Shaft of a servo motor: 3.82 N m peak, 6000 rpm, 10,000 a year. Positions in mm from the mounting face, rearward positive.
- Drive end: 16 h6, ending at -17. The driven part is held by three M4 on a 10 mm circle in the end face. 245 N radial there, and 68 N rearward.
- Seal lip runs on 16 mm, between -7.7 and -0.7, in grease.
- Front bearing, bore 17: 2 to 14, fixed both ways.
- Balance rings, bore 20, pressed on: 25 to 28 and 63 to 66. Rotor core between them, with a driving tab 3.9 wide and 1.4 deep.
- Brake hub, bore 16: 70.5 to 82.5; 3.2 N m through a 4 mm key.
- Rear bearing, bore 12: 108.5 to 118.5.
- Resolver, bore 10: 122.5 to 138.5, 2 mm key; a nut behind clamps it, through a spacer, against the rear bearing.
- Cover at 145.7.
- All but the front bearing and the seal go on from behind.

The order of fitting sets the shape. A 23 mm collar from 14 to 25 is the thickest place, and every seat steps down from it, to the front for the bearing and the seal, and to the rear for the rest. The drive end's chamfer is only 0.25 mm high and could cut the seal's lip, so the seal goes on over a smooth sleeve with a 0.2 mm wall, whose nose tapers to 14 mm ahead of the shaft; the sleeve is then drawn off forward. A chamfer down to the usual 14 mm would break into the mouths of the M4 holes, which reach out to 14.4 mm.

The radial load acts 25 mm ahead of the front bearing's middle: 245 × 25 = 6100 N mm, or 13 N/mm² in the 17 mm journal. Stiffness and fits matter more than strength, so C45 will do. It is turned, the seal's track is induction hardened, and the seats are ground between centres. A plain hole would give these only an edge to bear on, so each end has a 60° cone: at the drive end a 2.5 mm hole opened to 4.5 mm, which stays 0.55 mm clear of the M4 mouths, and in the tail a 2 mm hole opened to 4 mm. The centres' points reach 3.9 and 3.5 mm in, so the holes are 5 and 4 mm deep.

The front bearing is held between the collar and a circlip groove. Undercuts at both bearing shoulders let the rings sit flat. The journals are ground to k5, 0.001 to 0.009 mm over size, for a tight fit; the program draws them 0.01 mm over.

The rotor's keyway is 1.5 mm deep and runs out at the step to 16 mm, so the core's tab slides in from behind. The two keys have closed keyways. The tail ends in an M10 × 0.75 thread at 144.5, 1.2 mm short of the cover.

The part in CadQuery (millimetres):

```python
"""Shaft."""

import math
import cadquery as cq

LEAD_IN = 0.5
TAIL_PLAY = 0.02
M4 = 4
M4_CORE = 3.3
POINT = 140  # drill point
FLANGE_T = 3
FRONT_BEARING = (17, 24.4, 40, 12)  # 6203: bore, inner ring, outside, width
FRONT_BEARING_Z = 2
PLATE_Z = FRONT_BEARING_Z + FRONT_BEARING[3]
HOUSING_L = 78
JOINT_Z = FLANGE_T + HOUSING_L
STACK_Z = 28
CORE_SEAT = 20
RING_T = 3
KEY_W = 4
KEY_L = 10
KEY_DEEP = 2.5
KEY_Z = 76.5
TAIL_KEY_W = 2
TAIL_KEY_L = 6
TAIL_KEY_DEEP = 1.2
TAIL_KEY_Z = 126.5
TAB_DEEP = 1.5
STUB_D, STUB_L = 16, 17  # the seal goes on over a sleeve: the M4 mouths leave no room for a chamfer that spreads its lip
FACE_PCD, FACE_TURN, FACE_SINK = 10, 75, 4.4
STUB_CENTRE, TAIL_CENTRE = (2.5, 4.5, 5), (2, 4, 4)  # drill, mouth, depth
CENTRE_POINT = 60
FACE_TAP, FACE_DRILL = 6.5, 7.7
JOURNAL_Z, JOURNAL_FIT = -0.4, 0.01  # k5
CLIP_GROOVE = 16.2
CLIP_SLOT = 1.1
COLLAR_D, HUB_SEAT, BRAKE_HUB_Z = 23, 16, 70.5
UNDERCUT_W, UNDERCUT_DEEP = 1.5, 0.2
REAR_BEARING = (12, 18.4, 32, 10)  # 6201
TAIL_D = 10
TAIL_RELIEF_D = 8.8
TAIL_END = 144.5
WALL_Z = 27
NECK_WALL = 2
WAVES = 2
WAVE_T = 0.4
WAVE_H = 1.6
REAR_BEARING_Z = JOINT_Z + WALL_Z + 0.5
WAVE_Z = REAR_BEARING_Z + REAR_BEARING[3]
WAVE_SEAT = WAVE_Z + WAVE_H + (WAVES - 1) * WAVE_T
RESOLVER_L = 16
SLEEVE_OVER = 1
RESOLVER_Z = WAVE_SEAT + NECK_WALL
NUT_Z = RESOLVER_Z + RESOLVER_L
JOURNAL_END = RESOLVER_Z - SLEEVE_OVER


def tan(degrees):
    return math.tan(math.radians(degrees))


def polar(r, degrees):
    return r * math.cos(math.radians(degrees)), r * math.sin(math.radians(degrees))


def circle_of(d, count=3, start=0):
    """Evenly spaced points on a pitch circle."""
    return [polar(d / 2, start + 360 * k / count) for k in range(count)]


def turned(*points):
    """A half section revolved about z, from (diameter, z) corners."""
    return cq.Workplane("XZ").polyline([(d / 2, z) for d, z in points]).close().revolve(360, (0, 0, 0), (0, 1, 0))


def tapped(d, core, thread, drilled, sink):
    """A blind tapped hole with a 90 degree countersink that runs up from z = 0."""
    return turned((0, 0), (sink, 0), (d, (sink - d) / 2), (d, thread), (core, thread), (core, drilled), (0, drilled + core / 2 / tan(POINT / 2)))


front, rear, hub, tail = FRONT_BEARING[0] + JOURNAL_FIT, REAR_BEARING[0] + JOURNAL_FIT, HUB_SEAT, TAIL_D - TAIL_PLAY
c, w, cut, collar_end, thread_z = LEAD_IN, UNDERCUT_W, 2 * UNDERCUT_DEEP, STACK_Z - RING_T, NUT_Z - LEAD_IN
shaft = turned((0, -STUB_L), (STUB_D - c, -STUB_L), (STUB_D, c - STUB_L), (STUB_D, JOURNAL_Z), (front - c, JOURNAL_Z), (front, JOURNAL_Z + c / 2),
               (front, FRONT_BEARING_Z - CLIP_SLOT), (CLIP_GROOVE, FRONT_BEARING_Z - CLIP_SLOT), (CLIP_GROOVE, FRONT_BEARING_Z), (front, FRONT_BEARING_Z),
               (front, PLATE_Z - w), (front - cut, PLATE_Z - w), (front - cut, PLATE_Z), (COLLAR_D, PLATE_Z), (COLLAR_D, collar_end),
               (CORE_SEAT, collar_end), (CORE_SEAT, BRAKE_HUB_Z - c), (CORE_SEAT - c, BRAKE_HUB_Z), (hub, BRAKE_HUB_Z), (hub, REAR_BEARING_Z - c), (hub - c, REAR_BEARING_Z),
               (rear - cut, REAR_BEARING_Z), (rear - cut, REAR_BEARING_Z + w), (rear, REAR_BEARING_Z + w), (rear, JOURNAL_END - c), (rear - c, JOURNAL_END),
               (tail, JOURNAL_END), (tail, thread_z - w), (TAIL_RELIEF_D, thread_z - w), (TAIL_RELIEF_D, thread_z), (TAIL_D, thread_z),
               (TAIL_D, TAIL_END - c), (TAIL_D - 2 * c, TAIL_END), (0, TAIL_END))
# keyways: for the tabs of the rotor laminations, for the brake hub and for the resolver
for seat, deep, z, length, width in ((CORE_SEAT, TAB_DEEP, (STACK_Z + BRAKE_HUB_Z) / 2, BRAKE_HUB_Z - STACK_Z + KEY_W, KEY_W),
                                     (HUB_SEAT, KEY_DEEP, KEY_Z, KEY_L, KEY_W),
                                     (TAIL_D, TAIL_KEY_DEEP, TAIL_KEY_Z, TAIL_KEY_L, TAIL_KEY_W)):
    shaft = shaft.cut(cq.Workplane("YZ", origin=(seat / 2 - deep, 0, z)).slot2D(length, width, 90).extrude(width))
# the face that takes the reducer's input part
for x, y in circle_of(FACE_PCD, 3, FACE_TURN):
    shaft = shaft.cut(tapped(M4, M4_CORE, FACE_TAP, FACE_DRILL, FACE_SINK).translate((x, y, -STUB_L)))
# a centre in each end, to grind the seats between; the holes are deeper than the centres' points reach
for end, way, (drill, mouth, deep) in ((-STUB_L, 1, STUB_CENTRE), (TAIL_END, -1, TAIL_CENTRE)):
    cone = (mouth - drill) / 2 / tan(CENTRE_POINT / 2)
    shaft = shaft.cut(turned((0, end), (mouth, end), (drill, end + way * cone), (drill, end + way * deep), (0, end + way * (deep + drill / 2 / tan(POINT / 2)))))

result = shaft
```
